Cables climb through the middle of a robot's waist gearbox, and the gearbox is full of grease. I need the fixed tube that keeps the two apart.

Heights are from the face of the iron base on which the gearbox sits. The base has a 120 mm bore, 32 deep, to hold the tube's foot, with a 110 mm passage below it. A gear's sleeve with a 128 mm bore spins round the tube. At the top, a 120 x 140 x 12 lip seal in the turntable runs on the tube; it sits from 188 to 200, with its lip at 190, and there is a roof at 200. A cable gland 80 mm across hangs inside the tube, down to 148, and turns with the turntable. The turntable swings half a turn each way at up to 140°/s. We build 300 a year.

The seal decides most of this. Its lip needs a hard, smooth, round surface, so I turn the tube from C45, induction-harden the running land and grind it.

The outside is 120.09 mm. That makes a press fit in the 120 mm bore, with no screws or flange in the grease room, and leaves about 4 mm to the spinning sleeve. The bore is 110 mm, flush with the passage below, so cables meet no step. It clears the gland by 15 mm all round and leaves a 5 mm wall.

Length is 230 mm: 32 in the base and 198 above it, which stops 2 mm short of the roof. The top 5 mm tapers in by 2.75 mm on the radius, so the seal slides on without turning its lip. Full diameter ends at 193, above the lip at 190. The foot has a 1 mm chamfer to start the press, and the bore edges are broken by 0.5 mm to spare the cables.

The model, in CadQuery:

```python
"""Waist cable tube, drawn upright from its foot, which lies 32 below the face of the base."""

import cadquery as cq

TIGHT = 0.09  # goes onto pressed tubes
LEAD = 1  # lead-in chamfer
WAIST_SEAL_LEAD = (2.75, 5)
WAIST_TUBE = (120, 110, 230)


def bush(outer, bore, length, lead):
    """A sleeve whose upper end goes into a lip seal."""
    a, b, (rise, run) = bore / 2, outer / 2, lead
    return (
        cq.Workplane("XZ")
        .polyline([(a, 0.5), (a + 0.5, 0), (b - LEAD, 0), (b, LEAD), (b, length - run), (b - rise, length), (a + 0.5, length), (a, length - 0.5)])
        .close()
        .revolve(360, (0, 0, 0), (0, 1, 0))
    )


sizes = WAIST_TUBE
lead = WAIST_SEAL_LEAD

result = bush(sizes[0] + TIGHT, *sizes[1:], lead)
```
